A removable hatch closes the front of a robot's round base and carries a 60 × 70 mm circuit board on its inside, so that both come off together. Taking the base's vertical axis and the floor as datum, the flat joint face lies 48 mm in front, in a recess 90 mm wide from 14 to 124 mm high with 6 mm corners; M3 threads wait 39 mm either side at heights of 20, 72 and 118 mm, and the board, 1.6 mm thick and centred at 60 mm, has 3.2 mm holes for M3 screws on a 50 × 60 mm pattern and must pass a window 66 mm wide from 22 to 98 mm high. The barrel around it has a radius of 69 mm at 12 mm height and tapers by 0.012 mm per mm upwards. Only handling loads act, indoors at IP40, and 3,000 are needed a year.

The outside has to continue a tapered barrel while the inside needs posts and screw bosses. Pressure die casting in A380 forms all of that in one piece, and 3,000 a year can carry a die.

The front wall is 2.5 mm thick and follows the barrel. The edge stands 0.3 mm clear of the recess at the joint and up to 0.65 mm at the outside, which is also the draft for the die.

Four tapered posts reach back to the joint plane, where the board is screwed on. One milling cut at 48 mm therefore finishes both the seal face and the board's seats. The posts grow from about 5.7 mm to 6.4 mm in diameter towards the front wall, so they release from the die.

The six cover screws bear 3 mm above the joint, in recesses that run out at the side edges; the die forms them without slides.

CAD program (OpenSCAD, mm):

```openscad
// Hatch.

$fn = 96;

SKIN = 2.5;  // die-cast covers
STOCK = 1.2;  // on cast faces that are machined
DRAFT = 0.012;  // the barrel's radius shrinks by this for each mm upwards
SEAM = 0.3;
PITCH = 0.5;  // M3
CLEARANCE = 3.4;
DRILL_POINT = tan(20);
eps = 0.01;

FOOT_H = 12;
BARREL_R = 69;
BASE_H = 143;
HATCH_X = -48;
HATCH = rect(-45, 45, 14, 124, 6);
HATCH_BOLTS = both([[39, 20], [39, 72], [39, 118]]);
HATCH_SEAT = HATCH_X - 3;

BOARD_T = 1.6;
BOARD_Z = 60;
BOARD_BOLTS = both([[25, BOARD_Z - 30], [25, BOARD_Z + 30]]);
BOARD_BOLT_D = 3;
BOARD_BOLT_L = 6;

// Corner circles as [u, v, radius]
function rect(u0, u1, v0, v1, r) =
    [[u0 + r, v0 + r, r], [u1 - r, v0 + r, r], [u1 - r, v1 - r, r], [u0 + r, v1 - r, r]];

// Points and their mirror images across u = 0.
function both(points) = [for (side = [-1, 1], p = points) [side * p[0], p[1]]];

// A slot from a screw's place out past the side of the hatch
function outward(p, r) = [[p[0], p[1], r], [1.3 * p[0], p[1], r]];

// Puts (u, v, level) at y, z and x
module along_x() {
    rotate([90, 0, 90]) children();
}

// A chain of circles drawn between two [level, inset], the lower level first
module prism(chain, low, high) {
    along_x() hull()
        for (c = chain)
            translate([c[0], c[1], low[0]])
                cylinder(h = high[0] - low[0], r1 = c[2] - low[1], r2 = c[2] - high[1]);
}

// A closed profile of [r, level] revolved about an axis along x through at
module turned(profile, at) {
    along_x() translate([at[0], at[1], 0])
        rotate_extrude() polygon(profile);
}

module barrel(inset = 0) {
    top = BASE_H + STOCK;
    cylinder(h = top, r1 = BARREL_R - inset + DRAFT * FOOT_H,
        r2 = BARREL_R - inset - DRAFT * (top - FOOT_H), $fn = 360);
}

module hatch_skin() {
    intersection() {
        prism(HATCH, [-72, SEAM + 0.4], [HATCH_X + STOCK, SEAM]);
        barrel();
    }
}

// The inside, with the posts that carry the board.
module hatch_room() {
    difference() {
        intersection() {
            prism(HATCH, [-72, 3.8], [HATCH_X + STOCK + 1, 3]);
            barrel(SKIN);
        }
        for (p = HATCH_BOLTS)
            prism(outward(p, 5.5), [-66, 0], [HATCH_X + 3, 0.5]);
        for (p = BOARD_BOLTS)
            turned([[0, -66], [3.3, -66], [2.8, HATCH_X + 3], [0, HATCH_X + 3]], p);
    }
}

module hatch_notches() {
    for (p = HATCH_BOLTS)
        prism(outward(p, 3.7), [-66, -0.3], [HATCH_SEAT, 0]);
}

module faced() {
    translate([HATCH_X, -100, -50]) cube([3 * STOCK, 200, 250]);
}

module board_taps() {
    r = BOARD_BOLT_D / 2;
    core = (BOARD_BOLT_D - PITCH) / 2;
    floor_x = HATCH_X + BOARD_T - BOARD_BOLT_L - 2 * PITCH;
    deep = floor_x - 2 * PITCH;
    for (p = BOARD_BOLTS)
        turned([[0, deep - core * DRILL_POINT], [core, deep], [core, floor_x],
            [r, floor_x], [r, HATCH_X + eps], [0, HATCH_X + eps]], p);
}

// Clearance holes, drilled from the mating face.
module hatch_holes() {
    r = CLEARANCE / 2;
    floor_x = HATCH_SEAT - 1;
    for (p = HATCH_BOLTS)
        turned([[0, floor_x - r * DRILL_POINT], [r, floor_x],
            [r, HATCH_X + eps], [0, HATCH_X + eps]], p);
}

difference() {
    hatch_skin();
    hatch_room();
    hatch_notches();
    faced();
    board_taps();
    hatch_holes();
}
```
